A friction collar round a breaker's charging shaft must not turn with it. The collar has an eye, and this part anchors the eye to a 4 mm steel partition.

Datum: the shaft's axis and the partition's right face.
- Anchor point: 22 mm behind and 22 mm below the axis. The partition may be drilled there.
- Eye: 16 across, 9 thick, hole 8.5; its near face must stand 3 mm off the partition.
- Bolt: M8 x 20 from the right, with a 1.6 mm washer under its head.
- Load: the collar slips at 22 N m, which is 22 / 0.0311 = 710 N across the bolt, 10,000 times.
- To the right, a bearing boss of 38 surrounds the shaft.
- To the left, a crank sweeps past 4 mm behind the partition.
- 1,200 a year are needed.

Four millimetres of sheet would give an M8 bolt only three turns, and the eye has to stand 3 mm clear. A small stepped bush solves both. It is turned from S235, so that it welds to the partition, and is tapped M8 right through its 9 mm length, about one bolt diameter.

The 12 mm spigot passes through the partition and stands out 2 mm behind it, which leaves an edge to weld. The bolt's tip still clears the crank by 1.6 mm. The head is 16 across, like the eye it supports, and 3 thick, which sets the eye's distance. It clears the bearing boss by 31.1 - 8 - 19 = 4 mm.

The pull acts at the eye's middle, 7.5 mm from the partition: 710 N x 7.5 mm = 5.3 N m. On the tapped spigot, 12 outside and 8 inside, that is 5,300 / 136 mm³ = 39 MPa.

The part in build123d (millimetres):

```python
"""Race boss. M8 through: the brake collar's eye is bolted to its wide end.

Drawn about the bolt's axis, with z to the right; z = 0 is the spigot's end, 6 mm left of the partition's right face.
"""

from build123d import *

PLATE = 4
EDGE = 0.4  # chamfer on turned ends and bores
PARTITION_X = P1, P2, P3, P4 = -181, -49, 45, 177  # left faces
CAM_WASHER_X = (61, 165)
RACE_T = 9
RACE_X = CAM_WASHER_X[0] - RACE_T
RACE_BOSS_D = 12
RACE_BOSS_LONG = 9


def lathed(*profile, bore=0, lead=0, rounds=()):
    """A round piece from its outside (radius, z), rising; lead chamfers the bore, and rounds lists (corner's number, radius)."""
    with BuildPart() as piece:
        with BuildSketch(Plane.XZ) as section:
            Polygon((bore / 2, profile[0][1]), *profile, (bore / 2, profile[-1][1]), align=None)
            if lead:
                chamfer(section.vertices().group_by(Axis.X)[0], lead)
            for k, radius in rounds:
                fillet(section.vertices().sort_by_distance(profile[k])[0], radius)
        revolve(axis=Axis.Z)
    return piece.part


r, shoulder = RACE_BOSS_D / 2, P3 + PLATE - RACE_X + RACE_BOSS_LONG

result = lathed((r - EDGE, 0), (r, EDGE), (r, shoulder), (8, shoulder), (8, RACE_BOSS_LONG - EDGE), (8 - EDGE, RACE_BOSS_LONG), bore=8, lead=EDGE)
```
